- Two of these posts work a press that heat-seals battery pouches in a vacuum chamber. A yoke in outside air pulls them down 15 mm, and they draw a beam down inside the chamber.
- Datum: the floor of the yoke's seat, measured up the post. The seat is 16 in bore and 3 deep, with a 9 mm screw hole behind it.
- The beam's seat has its floor at 236. On the right post it also has a 9 mm screw hole. On the left post a loose sleeve, 8.2 inside and 11.2 outside, stands on the post's end.
- A linear ball bush (bore 16, h6 shaft), a rod seal and a wiper rub between 71 and 165. The balls run directly on the post.
- Load: 880 N of press force, shared by two posts.
- Electrolyte vapour reaches the upper end.
- 400 a year.

The bush decides most of this part: its balls need a hard, round surface, and the rod seal needs a smooth one to hold vacuum. Ground, chromed and hardened shaft is sold that way, so I cut it to length and leave the running surface untouched.

- **Diameter:** 15.99, within h6 for the 16 bush. Strength doesn't set it. At the threaded ends, 440 N on 201 - 50 = 151 mm² is only 2.9 MPa.
- **Length:** 236, from seat floor to seat floor. The end faces, not the chrome, set the distance between yoke and beam.
- **Ends:** each has an M8 thread 20 deep, tapped in the soft core under the hardened skin. A screw at each end then holds the yoke below and the beam or sleeve above, with no shoulder or groove to cross the seal.
- **Chamfers:** 1 mm at both ends, so that the post enters the seal's lip without cutting it. They leave a flat 14 across, enough for the 11.2 sleeve.

CAD program (OpenSCAD, mm):

```openscad
// Guide post.

$fn = 96;

PITCH = [[3, 0.5], [4, 0.7], [5, 0.8], [6, 1], [8, 1.25], [10, 1.5]];  // ISO 261
HEAD_STROKE = 15;
WEDGE_TOP = 38;
WEDGE_CEILING = 17;
POST_D = 16;
POST_SEAT = 3;
POST_THREAD = 20;
POST_CHAMFER = 1;
BAR_H = 25;
NOSE_H = 6;
INSULATOR_H = 18;
SUPPORT_H = 24;
LOWER_BAR_Z = WEDGE_TOP + SUPPORT_H + INSULATOR_H;
SEAL_Z = LOWER_BAR_Z + BAR_H + NOSE_H;
UPPER_BAR_Z = SEAL_Z + HEAD_STROKE + NOSE_H + BAR_H;
BEAM_Z = UPPER_BAR_Z + INSULATOR_H;
RAM_L = 65;
RAM_ROD_OUT = 7;
YOKE_TOP = WEDGE_CEILING - RAM_L - RAM_ROD_OUT;
POST_L = BEAM_Z - YOKE_TOP + 2 * POST_SEAT;
eps = 0.01;

module drilled(d, depth) {
    translate([0, 0, -depth])
        cylinder(d = d, h = depth + eps);
}

// A blind thread, drilled three pitches deeper.
module tapped(d, depth) {
    pitch = lookup(d, PITCH);
    drilled(d, depth);
    drilled(round((d - pitch) * 10) / 10, depth + 3 * pitch);
}

module post() {
    r = POST_D / 2 - 0.005;  // LM16 shaft, h6
    difference() {
        rotate_extrude()
            polygon([
                [0, 0],
                [r - POST_CHAMFER, 0],
                [r, POST_CHAMFER],
                [r, POST_L - POST_CHAMFER],
                [r - POST_CHAMFER, POST_L],
                [0, POST_L]
            ]);
        mirror([0, 0, 1])
            tapped(8, POST_THREAD);
        translate([0, 0, POST_L])
            tapped(8, POST_THREAD);
    }
}

post();
```
